This is the winding for one tooth of a twelve-tooth servo motor stator, 240,000 a year. It must give 190 ampere-turns at 8.3 A continuous, stand 26 A for 3 s, and have no more than 0.06 ohm cold. The insulated tooth is 11 mm wide and its stack 68 mm long, with liners 2 mm past each end; from the motor's axis the wire has room between 37.5 and 51.5 mm, and a 0.5 mm separator stands midway to the next tooth, 30 degrees away. Both ends leave on the same side through a board whose far face is 15.1 mm off the stack: the start 38.3 mm out and 6.3 to one side, the finish 50.7 out and 9.4 to the other. An insulator on each end of the stack carries the wire over a half-round saddle, whose top is 7.5 mm off the stack, between cheeks 13.5 mm high.

190 ampere-turns at 8.3 A makes 23 turns. I use enamelled copper of 1.4 mm, 1.5 over its enamel, wound under tension straight onto the insulated tooth and varnished afterwards.

- At a pitch of 1.55, nine rows take 13.9 of the 14 mm of radial room.
- The slot narrows towards the axis, so the second and third layers leave out the row nearest the tip. The closest wire still clears the separator by about 0.27.
- Half circles join the straight legs over the tooth's ends, which keeps the turn short.
- A mean turn is about 193 mm, so 23 turns are 4.4 m, and 0.0172 × 4.4 / 1.54 = 0.05 ohm.
- Winding starts at the tip and, after three layers of whole turns, ends at the yoke on the tooth's other side, where the board wants it. Both stand 0.7 proud of the board for soldering.

The part in CadQuery (millimetres):

```python
"""Coil. Half circles join the legs; both ends rise to the connection board."""

import math

import cadquery as cq

STACK_L = 68
YOKE_Y = 52
TOOTH_W = 10
LINER_T = 0.5
LINER_OVER = 2
CHEEK_H = 13.5
ENAMELLED_D = 1.5
WIRE_PITCH = 1.55
ROWS = 9
BOARD_T = 1.6
LEAD_PROUD = 0.7
WOUND_HALF, WOUND_Y = TOOTH_W / 2 + LINER_T, YOKE_Y - LINER_T  # what the first layer and the last row lie on
LEAD_TIP = STACK_L + CHEEK_H + BOARD_T + LEAD_PROUD


def winding():
    """Where the wire runs along the tooth, forward on +X and back on -X: 23 turns in three layers, from the tip; the last layer lies where the slot is wide."""
    gap, last = ENAMELLED_D / 2 + 0.02, ROWS - 1
    leg = lambda way, layer, row: cq.Vector(way * (WOUND_HALF + gap + layer * WIRE_PITCH), WOUND_Y - gap - (last - row) * WIRE_PITCH, 0)
    turns = [(0, 0, row) for row in range(last)] + [(0, 1, last)]
    turns += [(1, 1, row) for row in range(last - 1, 1, -1)] + [(1, 2, 1)]
    turns += [(2, 2, row) for row in range(2, ROWS)]
    return [place for forward, back, row in turns for place in (leg(1, forward, row), leg(-1, back, row))]


legs = winding()
levels = [LEAD_TIP, *[STACK_L + LINER_OVER if k % 2 else -LINER_OVER for k in range(len(legs) - 1)], LEAD_TIP]
wire = []
for leg, following, start, end in zip(legs, legs[1:] + [None], levels, levels[1:]):
    bottom_or_top = leg + cq.Vector(0, 0, end)
    wire.append(cq.Edge.makeLine(leg + cq.Vector(0, 0, start), bottom_or_top))
    if following is not None:
        rise = math.copysign((following - leg).Length / 2, end - start)
        crown = (leg + following) * 0.5 + cq.Vector(0, 0, end + rise)
        wire.append(cq.Edge.makeThreePointArc(bottom_or_top, crown, following + cq.Vector(0, 0, end)))

coil = (
    cq.Workplane("XY", origin=(legs[0].x, legs[0].y, LEAD_TIP))
    .circle(ENAMELLED_D / 2)
    .sweep(cq.Wire.assembleEdges(wire), transition="transformed")
)

result = coil
```
